- One sheet of the stator stack of a ten-pole servo motor, 2,900 rpm. Datum: the axis, with the first coil on x.
- Twelve equal coils, 30° apart, each of 43 turns of 0.85 wire. A needle winds them from the bore and needs a 2.4 lane.
- Rotor: 66 across; the air gap should be about 0.6.
- Housing: aluminium, bore 100 H7, pushed on at 160 °C. Its grip alone carries 26 N m and must hold to 110 °C or so.
- Stacking fixtures need to find the coil positions from outside.
- 108,000 sheets a year.

Ten poles at 2,900 rpm give a field of 242 Hz, so the sheet is thin: 0.5 mm M400-50A. The quantity pays for a progressive die.

The bore is 67.2, for the 0.6 gap. Twelve parallel-sided teeth, 9 wide, each carry a coil. Half a tooth's flux turns each way behind it and needs about 4.5 of steel; the rim has 4.4 at the slot's corners and 4.9 at its middle.

A slot has about 124 mm² and holds 86 wires, 49 mm² of copper, so some 39% is filled. Its 3 mm mouth lets the needle through.

The rim is 100.2, plus or minus 0.05. At 160 °C the housing's bore has grown 0.33, enough for the largest sheet. The smallest sheet in the largest bore keeps 0.115 of interference, which is gone at about 120 °C.

Four half-round notches, 4 wide, sit behind every third tooth for the fixtures.

The model, in FreeCAD:

```python
"""Stator lamination. The first tooth lies on x."""

import math
import FreeCAD as App
import Part
from FreeCAD import Vector

SHRINK = 0.2
SHEET = 0.5
STATOR_D, STATOR_BORE, TEETH, TOOTH_W = 100, 67.2, 12, 9
SLOT_TOP, SLOT_FLOOR, SLOT_MOUTH, SLOT_CORNER = 35, 45.2, 3, 0.75
INDEX_NOTCH_D = 4  # behind every third tooth, for the fixtures that stack it and clock it to the housing's dowel hole
TOOTH_PITCH = 360 / TEETH


def slot_half_width(x):
    """Between parallel-sided teeth, at x along the slot's middle."""
    half = math.radians(TOOTH_PITCH / 2)
    return x * math.tan(half) - TOOTH_W / 2 / math.cos(half)


SLOT = [(SLOT_TOP, -slot_half_width(SLOT_TOP)), (SLOT_FLOOR, -slot_half_width(SLOT_FLOOR)),
        (SLOT_FLOOR, slot_half_width(SLOT_FLOOR)), (SLOT_TOP, slot_half_width(SLOT_TOP))]


def slot_shape():
    points = [Vector(x, y, 0) for x, y in SLOT]
    slot = Part.Face(Part.makePolygon(points + points[:1])).extrude(Vector(0, 0, SHEET))
    corners = [e for e in slot.Edges if abs(e.CenterOfMass.z - SHEET / 2) < 1e-6]
    return slot.makeFillet(SLOT_CORNER, corners)


def polar(shape, count, start=0):
    return [shape.rotated(Vector(0, 0, 0), Vector(0, 0, 1), start + i * 360 / count)
            for i in range(count)]


lamination = Part.makeCylinder((STATOR_D + SHRINK) / 2, SHEET)
bore = Part.makeCylinder(STATOR_BORE / 2, SHEET)
bore.rotate(Vector(0, 0, 0), Vector(0, 0, 1), TOOTH_PITCH / 2)  # the seam falls in a slot mouth
lamination = lamination.cut(bore)

for slot in polar(slot_shape(), TEETH, TOOTH_PITCH / 2):
    lamination = lamination.cut(slot)

mouth = Part.makeBox(2 * SLOT_MOUTH, SLOT_MOUTH, SHEET,
                     Vector(SLOT_TOP - SLOT_MOUTH, -SLOT_MOUTH / 2, 0))
for cutter in polar(mouth, TEETH, TOOTH_PITCH / 2):
    lamination = lamination.cut(cutter)

notch = Part.makeCylinder(INDEX_NOTCH_D / 2, SHEET, Vector(STATOR_D / 2, 0, 0))
for cutter in polar(notch, TEETH // 3):
    lamination = lamination.cut(cutter)

result = lamination.removeSplitter()
Part.show(result)
```
